A 0.5 kg switching device hangs on a 35 mm rail by fixed hooks on one lip. We need the sliding catch for the other lip: it snaps in when the device is pushed on, and a screwdriver pulls it free. Distances are from the rail's centre, heights from the device's mounting face.

The lip's edge is at 17.5; it is 1 mm thick and lies at heights 4 to 5. The track in the base has ledges at height 2 with a 13.4 gap between them, and above them room 16.8 wide up to height 5. Side notches, 18.4 wide, run from 24.3 to 29. The ledges end at 32. From there out to 34.2 a rib 7 wide hangs from the track's roof down to height 4, and the catch must slide under it. A coil spring, 3.6 outside and 10.5 long, lies at height 3 with its outer end on a post at 30. That post is 1.6 wide and runs out to 34.2. The spring gives 6.4 N at rest and 11.8 N after 2.5 mm of travel.

The catch must not fall out of the track. 100,000 a year, in cabinet air up to 40 °C.

One moulding in PA6-GF30 V0 gives nose, runners, barbs and pull loop, and it needs no slides.

The nose reaches in to 15.5. Its lower face is a ramp, so the lip pushes the latch back as the device goes on. Its upper face is a 20° wedge. It meets the lip with the latch 1.2 mm out, where the spring gives about 9 N and draws the lip tight. At 2.5 mm of travel the nose is at 18.0, 0.5 mm clear of the lip.

Runners 16.4 mm wide slide on the ledges. Barbs 0.8 mm high work in the side notches and stop the latch after 2.5 mm. To get them in, the body is a fork, split by a 2.4 mm slot and joined only at the loop, so its prongs can close. The spring goes in last, in a trough between the prongs, and keeps them spread. The trough narrows below, so the spring cannot drop through.

The loop passes round the post and leaves 1.5 mm beyond it for the blade.

The model, in build123d:

```python
"""Rail latch. A fork that closes about its loop as the barbs go in; the spring, put in last, keeps it spread."""

from math import radians, tan
from build123d import *

DRAFT = 0.5
WALL = 2
PLAY = 0.2
EDGE_R = 0.6
CUT = Mode.SUBTRACT
BODY = 19.5
NOSE_Y = 35
SEAM = 38.5
RAIL_Y = 17.65
HOOK_Z = 3.8
WEDGE = tan(radians(20))
LATCH_X = 8.2
LATCH_Z = (0.7, 4.8)
CATCH_Y, CATCH_Z, BELLY_Z = 15.5, (3.4, 3.7), 0.2
LOOP_Y, LOOP_BAR, LOOP_X, SHOULDER_Y = 37.7, 2, 4.3, 32
RUNNER_X = 6.5
RUNNER_Z = 2
FORK_X = 1.2
BARB, BARB_Y = 0.8, (24.5, 26.5)
LATCH_SPRING_Y = (19.5, 30)
CRADLE_Y = 22
CRADLE_Z = 1.5
BAY, AUX_BAY, AUX_BACK = 10.8, 8.2, 17
CHAMBER = 10.2
CHAMBER_Y = 17.9
STOP_Z = 58.5
SHELF_Y = 30.5
AUX_SHELF_Y = 26
GAP = 3.3
PLATE_Z = STOP_Z - WALL
FLANGE_Z = SEAM + WALL
STRIP_Z = 65.5
STRIP_T = 1.5
STRIP_TOP = STRIP_Z + STRIP_T
TIP = dict(d=6, h=1.5, dome=15, shank=3, grip=STRIP_T)
AUX_TIP = dict(d=4, h=1.2, dome=8, shank=2, grip=STRIP_T)
AUX_BRIDGE_TIP = dict(AUX_TIP, h=1, grip=1)
MAIN = dict(bay=BAY, back=BODY, shelf=SHELF_Y, end=31.5, tongue=8.5, screw_y=26, thread=4, pitch=0.7, collar=1.5, cup_z=58.9,
            chamber=CHAMBER, reach=CHAMBER_Y, tip=TIP, sill=STRIP_TOP + 2 * TIP["h"] + GAP,
            bridge=6, bridge_t=TIP["grip"], peg=3.7, peg_h=0.8, clamp=(9.8, 8.8), clamp_t=1, wing=1.5, drop=0.55)
AUX = dict(bay=AUX_BAY, back=AUX_BACK, shelf=AUX_SHELF_Y, end=26, tongue=5.2, screw_y=21.5, thread=3.5, pitch=0.6, collar=1.4, cup_z=60.4,
           chamber=7.4, reach=15.2, tip=AUX_TIP, sill=STRIP_TOP + AUX_TIP["h"] + AUX_BRIDGE_TIP["h"] + GAP,
           bridge=4.2, bridge_t=AUX_BRIDGE_TIP["grip"], peg=2.7, peg_h=0.55, clamp=(7.4, 6.6), clamp_t=0.8, wing=1.1, drop=0.4)
ROOF_Z = 81.5
SPRINGS = {"return": (0.5, 7, 5, 22.5, PLATE_Z - FLANGE_Z),
           "main": (0.5, 5, 4, 9.7, ROOF_Z - MAIN["sill"] - MAIN["bridge_t"]),
           "aux": (0.35, 3.8, 6, 10.5, ROOF_Z - AUX["sill"] - AUX["bridge_t"]),
           "latch": (0.5, 3.6, 10, 13.5, LATCH_SPRING_Y[1] - LATCH_SPRING_Y[0])}


def rect(u0, u1, v0, v1):
    return [(u0, v0), (u1, v0), (u1, v1), (u0, v1)]


def flip(points, su, sv):
    return [(su * u, sv * v, *r) for u, v, *r in points]


def mirrored(points, middle=0):
    """A whole outline from its right half."""
    return [(middle + u, v, *r) for u, v, *r in points + flip(points, -1, 1)[::-1]]


def pad(outline, start, end, mode=Mode.ADD, on=Plane.XY, r=0, draft=DRAFT):
    """Sketches a list of corners (u, v[, radius]), or a circle (u, v, d), at start and extrudes to end, narrowing by the draft."""
    plane = on.offset(start)
    with BuildSketch(plane) as sketch:
        if isinstance(outline, tuple):
            with Locations(outline[:2]):
                Circle(outline[2] / 2)
        else:
            Polygon(*[corner[:2] for corner in outline], align=None)
            if r:
                fillet(sketch.vertices(), r)
            for u, v, radius in (corner for corner in outline if len(corner) == 3):
                fillet(sketch.vertices().sort_by_distance((u, v))[0], radius)
    way = plane.z_dir * (end - start)
    solid = Solid.extrude(sketch.sketch.face(), way)
    if draft:
        sides = [f for f in solid.faces() if abs(f.normal_at().dot(plane.z_dir)) < 0.5]
        solid = solid.draft(sides, Plane(plane.origin, z_dir=way), draft)
    add(solid, mode=mode)


(low, high), parting, spring = LATCH_Z, RUNNER_Z + PLAY, SPRINGS["latch"][1]
loop = [(LATCH_X - LOOP_BAR, -LOOP_Y, 1), (LATCH_X, LOOP_BAR - LOOP_Y, 1)]
runner = [(LATCH_X, -BARB_Y[1]), (LATCH_X + BARB, -BARB_Y[1]), (LATCH_X + BARB, 0.4 - BARB_Y[1]), (LATCH_X, -BARB_Y[0]), (LATCH_X, -RAIL_Y - PLAY)]
top, heel = CATCH_Z[1] + (RAIL_Y + PLAY - CATCH_Y) * WEDGE, SHOULDER_Y + 1
nose = [(-heel, BELLY_Z), (-RAIL_Y, BELLY_Z), *[(-CATCH_Y, z) for z in CATCH_Z], (-RAIL_Y - PLAY, top), (-heel, top)]
with BuildPart() as latch:
    pad(mirrored(loop + [(LATCH_X, -SHOULDER_Y)]), parting, low)
    pad(mirrored(loop + runner), parting, high)
    pad(nose, -RUNNER_X, RUNNER_X, on=Plane.YZ, draft=0)
    # the spring's trough narrows downward, and a cradle lies under its inner end
    for end, play, y in ((high, PLAY, LATCH_SPRING_Y[0]), (CRADLE_Z, -0.15, LATCH_SPRING_Y[0]), (BELLY_Z, -0.15, CRADLE_Y)):
        slot = [(LOOP_X, LOOP_BAR - LOOP_Y, EDGE_R), (LOOP_X, -SHOULDER_Y, EDGE_R), (spring / 2 + play, -SHOULDER_Y),
                (spring / 2 + play, -y), (FORK_X, -y), (FORK_X, 0)]
        pad(mirrored(slot), parting, end, CUT, draft=-DRAFT)
    pad(rect(-LOOP_X, LOOP_X, -NOSE_Y, 0), high, HOOK_Z, CUT)

result = latch.part
```
